The drying unit of a floor scrubber holds two curved rubber blades under a 4 mm stainless beam, and air draws the water up between them. This part backs the front blade. Radii are from the centre of the curve; heights are below the beam's underside.

- The blade is 4 mm thick and lies against the part at radius 862 mm; it spans 32° to each side.
- A 2 mm clamping band lies in front of the blade and ends 30 mm down.
- Five M5×10 thumb screws, 15 mm down, at 0°, ±15° and ±29°, come from the front.
- The rear blade's support begins at radius 887; at least 20 mm must stay open for the water.
- If the blade catches, 1.76 kN pulls at a level 64 mm down, spread along it.
- Detergent; 300 a year.

Staff change the blade without tools, so the rib itself must hold the thumb screws' threads. A strip 3 mm thick gives nearly four turns of M5, and the screws stand 1 mm proud behind it. It leaves 22 mm to the rear support for the water.

The strip is 30 mm high, level with the band's lower edge, so the blade is gripped evenly and bends below both. It follows the blade's whole arc, about 960 mm.

If the blade catches, the strip bends where it joins the beam: 1760 × 64 over a section of 960 × 3²/6 mm³ is 78 MPa. Stainless 304 yields at 210.

It is laser cut flat, rolled to an inside radius of 862 mm and tapped. Being the same steel as the beam, it can be welded to it and coated with it.

The model, in OpenSCAD:

```openscad
// Front rib. Its origin is the centre of the curve, level with the beam's top; z points up, and the beam's underside is at z = -4.

$fn = 96;

BEAM_T = 4;
BEAM_ARC = 32;
FRONT_RIB_R = 862;
RIB_T = 3;
BLADE_T = 4;
BAND_T = 2;
BLADE_ANGLES = [-29, -15, 0, 15, 29];

radius = FRONT_RIB_R;
t = RIB_T;
low = -34;
hole = 5;
arc = BEAM_ARC;
high = -BEAM_T;

// Places the children at each screw of the front band, with z towards the centre of the curve.
module front_band_screws() {
    for (a = BLADE_ANGLES)
        rotate([0, 0, a])
            translate([0, FRONT_RIB_R - BLADE_T - BAND_T, -19])
                rotate([90, 0, 0])
                    children();
}

// A hole along the z axis.
module screw_hole(diameter, depth = 30, above = 3) {
    translate([0, 0, -depth])
        cylinder(d = diameter, h = depth + above);
}

// A strip rolled about z, from one angle to another.
module rolled(radius, t, start, end, z0, z1) {
    rotate([0, 0, start])
        rotate_extrude(angle = end - start, $fn = 1440)
            translate([radius, z0])
                square([t, z1 - z0]);
}

difference() {
    rolled(radius, t, 90 - arc, 90 + arc, low, high);
    front_band_screws() screw_hole(hole, 12);
}
```
